- A silver grille that marks the mouth on a toy robot's white helmet. It is for looks only; no air or sound passes.
- It lies in a flat-floored pocket of the helmet, about 1.3 mm deep at the hole. The helmet curves away, so the pocket is only about 0.5 deep at the sides and 0.2 at the top corners.
- Datum: a 2.4 mm hole through the pocket's floor, on the middle line; z up, in mm.
- The pocket is 8.5 wide from z = -5.35 to 1.1, then narrows to about 5.9 at z = 5.35. Its walls open outward by 2 degrees.
- Behind the hole, inside the helmet, is a flat seat 3.8 behind the pocket's floor, with room for a head 4 across.
- It must not come off when a child of five picks at it: it is small enough to swallow.
- Needed: 100,000 a year.

It is a small piece with one real duty, which is to stay in. I mould it in ABS, because ABS takes silver paint and can be formed hot.

The outline is the pocket's less 0.15 mm all round, and the back lies below the helmet's skin everywhere, so a fingernail does not get under it. It is 2 mm thick, with its front edge bevelled. It stands about 0.7 mm proud in the middle, but 1.5 mm at the sides and 1.8 mm at the top corners, where the helmet curves away. There 0.7 to 1 mm of its upright side is bare below the bevel, so a nail can catch on it, and the stud must take the pull.

The grille is only suggested: two slots and a wider window below them, 0.7 to 0.8 mm deep. The 1.2 mm floor behind them keeps the helmet closed and hides the fixing.

That fixing is one 2.2 mm stud at the back. It goes through the hole, and a hot punch spreads its end into a 4 mm head on the inner seat. A nail at the top edge levers the piece about its bottom edge, with the stud halfway between, so the stud takes twice the pull: 40 N if I allow 20 N for a child's nail. Its 3.8 mm² of ABS breaks at about 150 N, at 40 MPa. I count on only half of that for a staked head, 75 N, which is still enough. But the head is only as good as the punching, so staked samples must be pulled at the top edge until they fail, before the piece is released. The pocket's shape stops the piece from turning, so a second stud is not needed. The face is sprayed, and the stud is masked so that paint does not spoil the hole's fit or the staking.

The part in CadQuery (millimetres):

```python
"""Mouth vent, drawn where it lies on the robot, with its front toward -y.

The brief's datum, at the pocket's floor, is x = 0, y = -29.4, z = 265.4 here. The stud is drawn staked; blank = True gives it as moulded."""

import math
import cadquery as cq


def tan(degrees):
    return math.tan(math.radians(degrees))


def flip(points):
    return [(-u, v) for u, v in points]


def both(points):
    """An outline from its half."""
    return [*points, *flip(p for p in reversed(points) if p[0])]


STAKE = dict(d=2.2, head=4, crown=3, high=1.3, seat=3.2)  # a stud under a piece of trim, heat staked so far under the shell's skin
MOUTH = both([(4.1, 260.2), (4.1, 266.5), (2.8, 270.6)])
MOUTH_PEG, MOUTH_SEAT, MOUTH_SLOTS = (0, 265.4), -29.4, 268
MOUTH_SKIN = -28.807  # the face's skin over the peg


def grown(points, by):
    """The polygon with every side moved outward."""
    out = []
    for a, p, b in zip([points[-1], *points], points, [*points[1:], points[0]]):
        m, n = (cq.Vector(q[1] - o[1], o[0] - q[0]).normalized() for o, q in ((a, p), (p, b)))
        step = (m + n) * (by / (1 + m.dot(n)))
        out.append((p[0] + step.x, p[1] + step.y))
    return out


def slot(width, height, z, start, end, draft):
    """A window: the outline at its start, growing by the draft toward its end."""
    depth = start - end
    growth = 2 * depth * tan(draft)
    return (
        cq.Workplane("XZ", origin=(0, start, z))
        .rect(width, height)
        .workplane(offset=depth)
        .rect(width + growth, height + growth)
        .loft(ruled=True)
    )


def stake(at, root, seat, blank):
    """A stud whose end a hot punch forms into a head on its seat. blank: as moulded, with the head's volume in its length."""
    r, rim, crown, high = STAKE["d"] / 2, STAKE["head"] / 2, STAKE["crown"] / 2, STAKE["high"]
    tip = seat + high * ((rim ** 2 + rim * crown + crown ** 2) / (3 * r ** 2) if blank else 1)
    end = [(r - 0.04, tip - 0.3), (r - 0.3, tip)] if blank else [(rim, seat), (crown, tip)]
    return (
        cq.Workplane("XY", origin=(at[0], 0, at[1]))
        .polyline([(0, root), (r + 0.05, root), (r, seat), *end, (0, tip)])
        .close()
        .revolve(360, (0, 0), (0, 1))
    )


blank = False

z = MOUTH_SLOTS
vent = (
    cq.Workplane("XZ", origin=(0, MOUTH_SEAT, 0))
    .polyline(MOUTH).close()
    .workplane(offset=1.2)
    .polyline(grown(MOUTH, -0.05)).close()
    .workplane(offset=0.8)
    .polyline(grown(MOUTH, -0.7)).close()
    .loft(ruled=True)
)
for w, up in ((2, 0.4), (2.5, -1.8)):
    vent = vent.cut(slot(2 * w, 1, z + up, MOUTH_SEAT - 1.3, MOUTH_SEAT - 3, 5))
vent = vent.cut(slot(6, 2.8, z - 5.2, MOUTH_SEAT - 1.2, MOUTH_SEAT - 3, 5))
vent = vent.union(stake(MOUTH_PEG, MOUTH_SEAT, MOUTH_SKIN + STAKE["seat"], blank))

result = vent
```
